- Purpose: make a micro servo's angle sensor turn with the output gear, with no lost motion, and centre the gear on the sensor's shaft.
- Datum: underside of the output gear, z up, mm.
- Pocket in the gear: 3.6 round with two flats 3.0 apart, open below, roof at z 4.0, notches in its mouth.
- Sensor shaft: hardened, 1.35 across, tip at z 3.7; from z 1.6 up it has two flats, 1.0 apart, parallel to the pocket's.
- Below, a steel gear's end at z -0.2 spins up to 1,500 rpm and must not touch the output gear.
- The gear is pushed onto the shaft blind, perhaps a few degrees out of line.
- Loads: 50 N endwise, about 26 N sideways.
- Greased, indoor use. Quantity: 300,000 a year.

No lost motion means a press fit at both flats, between two hardened metal parts whose sizes vary. Acetal yields enough to take that up, and it slides well on the spinning steel end below.

Outside, the part is 3.64 mm round and 3.04 mm across its flats, 0.04 mm tight in the pocket. It is 4.15 mm long: seated against the pocket's roof, it stands out 0.15 mm below as the thrust face and keeps the steel end off the output gear.

The bore has two jobs. Its lower 2 mm is round, 1.35 mm, and centres the gear on the shaft. Its upper 1.6 mm is a slot 0.96 mm wide that grips the 1 mm flats. Between them a wedge, 20° a side, turns the shaft into line as the gear is pushed on blind. The shaft's tip stops 0.3 mm below the top.

One core pin forms bore, wedge and slot in a straight-pull mould parted at the thrust face.

The part in build123d (millimetres):

```python
"""Sensor coupling. Round below, where it steadies the output gear on the sensor's shaft, and slotted above, where it grips the flats.

Heights count from its thrust face, which lies 0.15 mm below the output gear's underside."""

from functools import cache
from math import radians, tan
from build123d import *

LEAD_IN = 0.2
SENSOR_D = 1.35  # the sensor's shaft, which is also the output gear's lower journal
COUPLING_D, COUPLING_W, COUPLING_L, COUPLING_PRESS = 3.6, 3, 4.15, 0.04  # keyed by two flats in a pocket of the output gear
FLATS_W = 1
FLATS_PRESS = 0.04
SLOT_DEPTH = 1.6
WEDGE_ANGLE = 20
UP = (Align.CENTER, Align.CENTER, Align.MIN)


def double_d(diameter, across):
    """A round with two flats, which face +y and -y."""
    with BuildSketch() as section:
        Circle(diameter / 2)
        Rectangle(diameter + 1, across, mode=Mode.INTERSECT)
    return section.sketch


@cache
def sensor_coupling_skin():
    section = double_d(COUPLING_D + COUPLING_PRESS, COUPLING_W + COUPLING_PRESS)
    with BuildPart() as skin:
        extrude(section, COUPLING_L)
        chamfer(skin.edges().group_by(Axis.Z)[-1], LEAD_IN)
    return skin.part


skin, slot_z, slot_w = sensor_coupling_skin(), COUPLING_L - SLOT_DEPTH, FLATS_W - FLATS_PRESS
wedge_y = slot_w / 2 + slot_z * tan(radians(WEDGE_ANGLE))
with BuildPart() as bore:
    Cylinder(SENSOR_D / 2, COUPLING_L, align=UP)
    with BuildSketch(Plane.YZ):
        Polygon((slot_w / 2, COUPLING_L), (slot_w / 2, slot_z), (wedge_y, 0), (wedge_y, COUPLING_L), align=None)
        mirror(about=Plane.YZ)
    extrude(amount=SENSOR_D, both=True, mode=Mode.SUBTRACT)
    Cone(SENSOR_D / 2 + LEAD_IN, SENSOR_D / 2, LEAD_IN, align=UP)
with BuildPart() as coupling:
    add(skin)
    add(bore.part, mode=Mode.SUBTRACT)

result = coupling.part
```
